This door closes the battery bay in the belly of a toy quadcopter, and the camera hangs from it. Users open it with a thumb, many times. Datum: belly face z = 0, up into the body; y aft from the middle.

The recess is 23.2 wide and 1.0 deep. It starts at y -21.6 and is open aft. Beside it the belly skin forms 1.0 mm ledges with free space above. They are notched so that something can enter and then move 3 mm forward, to rest at y -17.5 and 2.1. Two cross bars lie at x ±7, y 18.8 to 19.8, z 2.0 to 3.0. Behind y 8 there is room for the door's tail to be pressed in.

The camera's plate comes from the front. It is 15.5 wide at y -21.5, narrows 0.6° a side, ends at y -3.5 and lies between z -1.7 and -0.25. Its underside also rises 0.6° on the way aft. Two ribs on its top, at x ±3, reach z 0.08, to be crushed against the door. Its tab has a catch 4.0 wide and 0.8 high at y 2.6.

Cell and camera, 23 g together, press on the door with 8 N in a hard landing, centred near y -12. We need 100,000 a year.

A thumb must open the door, but 8 N must not. I make it a 1 mm ABS plate, 22.8 mm wide, that slides 3 mm.

Four hooks ride over the ledges with 0.15 mm of play. The front two carry most, about 3 N each, 0.75 mm from the root. On a section 2.6 wide and 1.2 thick that is 3.6 MPa. Where the hook stands on the plate, 1.0 thick, it is about 10 MPa. Both are little for ABS.

Two latches reach over the cross bars. They are ramped in front, so the door clicks shut, and square behind, so it cannot creep open. Pressing the tail in lifts the teeth off the bars. Three ribs, 0.6 mm high, show the thumb where to press.

The front two rails under the door hold the camera's plate. Their slots follow its taper with 0.02 mm to spare on each side at the lips. Its two ribs, 0.08 mm too high for the gap under the door, press it onto the rail lips, so it sits without rattle, and a window in the door takes its catch. Further windows over the rail lips and under the latches let the mould form these undercuts without slides. At the windows the two mould halves slide on each other. Upright faces would rub there, and at 100,000 a year they would wear and flash. So those shut-off faces lean 3°, which widens a latch's window from 2.2 to 2.5 mm at the outer face. Between a rail's window and a latch's the shut-off is 4.85 mm high and moves 0.25 mm aft on its way up, so the latch tips stand 0.3 mm behind the rails. The other walls lean 0.6°. The backs of the latch teeth do too, which is far too little for them to slip off the bars.

The model, in CadQuery:

```python
"""Battery door. Its outer face lies on z = 0."""

import math
import cadquery as cq

RIB = 0.9
DRAFT = 0.6
SHUT_DRAFT = 3  # where the two mould halves slide on each other
LEAN, SHUT_LEAN = (math.tan(math.radians(angle)) for angle in (DRAFT, SHUT_DRAFT))
BAY_REAR = 17
DOOR_T = 1.0
DOOR_W = 22.8
DOOR_FRONT = -21.4
DOOR_REAR = 22.6
DOOR_CORNER = 24.8
LEAD_IN = 0.4
HOOKS = (-17.5, 2.1)
HOOK_L = 2.6
HOOK_REACH = 1.3
HOOK_T = 1.2
HOOK_PLAY = 0.15
LATCH_X, LATCH_W, LATCH_TIP, LATCH_BAR, LATCH_POST = 7, 2.2, BAY_REAR + 0.3, (18.8, 19.8), (20, 21.3)  # y of its tip, of the shell's bar and of its post
LATCH_Z = 3.15
LATCH_DEPTH = 0.75
GRIP_RIBS, GRIP_L, GRIP_H = (13.5, 15.5, 17.5), 7.5, 0.6
RAIL_IN, RAIL_SLOT, RAIL_OUT, RAIL_GAP, RAIL_EDGE = 6.2, 7.8, 8.8, 1.7, 0.5  # two rows, 14 between their slots
RAILS = ((-13, -3.1, 0.5), (BAY_REAR, 10, 7.5))  # open end of the slot, its closed end, end of the rail
CATCH_SLOTS, CATCH_SLOT = (2.6, 6.7), (4.6, 1.6)
CAMERA_AT = (3, -21.5, 39)
PLATE_W = 15.5


def pad(at, size, z0, z1, draft=DRAFT):
    """A rectangular boss or rib of that size at z0, narrowing by the draft on its way to z1."""
    return cq.Workplane("XY", origin=(*at, z0)).rect(*size).extrude(z1 - z0, taper=draft)


def rail_slot(mouth, stop):
    """The front slot follows the taper of the camera's plate, in width and in thickness, behind a flared mouth."""
    sections = []
    # Mouth and inner side are shut-off faces; the cut runs on above the door
    for y, flare, lean in ((mouth, LEAD_IN, -SHUT_LEAN), (mouth + 2 * LEAD_IN, 0, 0), (stop, 0, LEAN)):
        taper = (y - CAMERA_AT[1]) * LEAN - flare
        side, lip = PLATE_W / 2 + 0.02 - taper, taper - RAIL_GAP
        rise = 2 * DOOR_T - lip
        outline = ((RAIL_IN, 0), (side, 0), (side + rise * LEAN, rise), (RAIL_IN - rise * SHUT_LEAN, rise))
        plane = cq.Plane(origin=(0, y, lip), xDir=(1, 0, 0), normal=(0, -1, lean))
        sections.append(cq.Wire.makePolygon([plane.toWorldCoords(point) for point in outline], close=True))
    return cq.Workplane(obj=cq.Solid.makeLoft(sections, True))


half, tip, catch = DOOR_W / 2, LATCH_TIP, LATCH_BAR[0] - 0.1

rails = cq.Workplane("XY")
for flank in (1, -1):
    for mouth, _, end in RAILS:
        rail = pad((flank * (RAIL_IN + RAIL_OUT) / 2, (mouth + end) / 2), (RAIL_OUT - RAIL_IN, abs(end - mouth)), 0, -RAIL_GAP - HOOK_T)
        rails = rails.add(rail.edges("<Z").fillet(RAIL_EDGE))

hook_z = DOOR_T + HOOK_PLAY
hook = pad((0, 0), (HOOK_REACH + DOOR_T, HOOK_L), DOOR_T, hook_z + HOOK_T).intersect(
    cq.Workplane("YZ")
    .polyline([
        (LEAD_IN - HOOK_L / 2, hook_z),  # lead-in
        (HOOK_L, hook_z),
        (HOOK_L, hook_z + 2 * HOOK_T),
        (-HOOK_L / 2, hook_z + 2 * HOOK_T),
        (-HOOK_L / 2, hook_z + LEAD_IN),
    ])
    .close()
    .extrude(HOOK_REACH + DOOR_T, both=True)
)

# the steel that rises through the door and shapes a latch from below, narrowing on its way
foot = LATCH_W / 2 + LATCH_Z * SHUT_LEAN
core = (
    cq.Workplane("YZ")
    .polyline([
        (tip - 0.27, 0),
        (LATCH_POST[0] + LATCH_Z * SHUT_LEAN, 0),
        (LATCH_POST[0], LATCH_Z),
        (catch + LATCH_DEPTH * LEAN, LATCH_Z),
        (catch, LATCH_Z - LATCH_DEPTH),
        (catch - 0.3, LATCH_Z - LATCH_DEPTH),
        (tip, LATCH_Z),
    ])
    .close()
    .extrude(LATCH_W, both=True)
    .intersect(
        cq.Workplane("XZ")
        .polyline([(-foot, 0), (foot, 0), (0, foot / SHUT_LEAN)])
        .close()
        .extrude(2 * BAY_REAR, both=True)
    )
)

door = (
    cq.Workplane("XY", origin=(0, 0, DOOR_T))
    .moveTo(-half, DOOR_CORNER)
    .lineTo(-half, DOOR_FRONT)
    .lineTo(half, DOOR_FRONT)
    .lineTo(half, DOOR_CORNER)
    .threePointArc((0, DOOR_REAR), (-half, DOOR_CORNER))
    .close()
    .extrude(-DOOR_T, taper=DRAFT)
    .faces(">Z")
    .edges("<Y")
    .chamfer(LEAD_IN)  # lead-in
)
for rail in rails.vals():
    door = door.union(cq.Workplane(obj=rail))

for flank in (1, -1):
    for y in HOOKS:
        door = door.union(pad((flank * (half - DOOR_T / 2), y), (DOOR_T, HOOK_L), DOOR_T, 2 * DOOR_T))
        door = door.union(hook.translate((flank * (half + (HOOK_REACH - DOOR_T) / 2), y, 0)))

# A window over each rail's lip and under each latch frees the mould
slot = rail_slot(*RAILS[0][:2])
door = door.cut(slot).cut(slot.mirror("YZ"))
mouth, stop, _ = RAILS[1]
spread = 2 * (DOOR_T + RAIL_GAP) * SHUT_LEAN
for flank in (1, -1):
    door = door.cut(
        pad(
            (flank * (RAIL_IN + RAIL_SLOT) / 2, (mouth + stop) / 2),
            (RAIL_SLOT - RAIL_IN + spread, mouth - stop + spread),
            DOOR_T,
            -RAIL_GAP,
            SHUT_DRAFT,
        )
    )
    # The latch reaches forward over the shell's bar: ramped in front, square behind
    door = door.union(pad((flank * LATCH_X, (tip + LATCH_POST[1]) / 2), (LATCH_W, LATCH_POST[1] - tip), DOOR_T, LATCH_Z + HOOK_T))
    door = door.cut(core.translate((flank * LATCH_X, 0, 0)))

door = door.union(
    cq.Workplane("XY")
    .pushPoints([(0, y) for y in GRIP_RIBS])
    .slot2D(GRIP_L, RIB)
    .extrude(-GRIP_H, taper=DRAFT)
)
for y in CATCH_SLOTS:
    door = door.cut(pad((0, y), CATCH_SLOT, 0, DOOR_T))

result = door
```
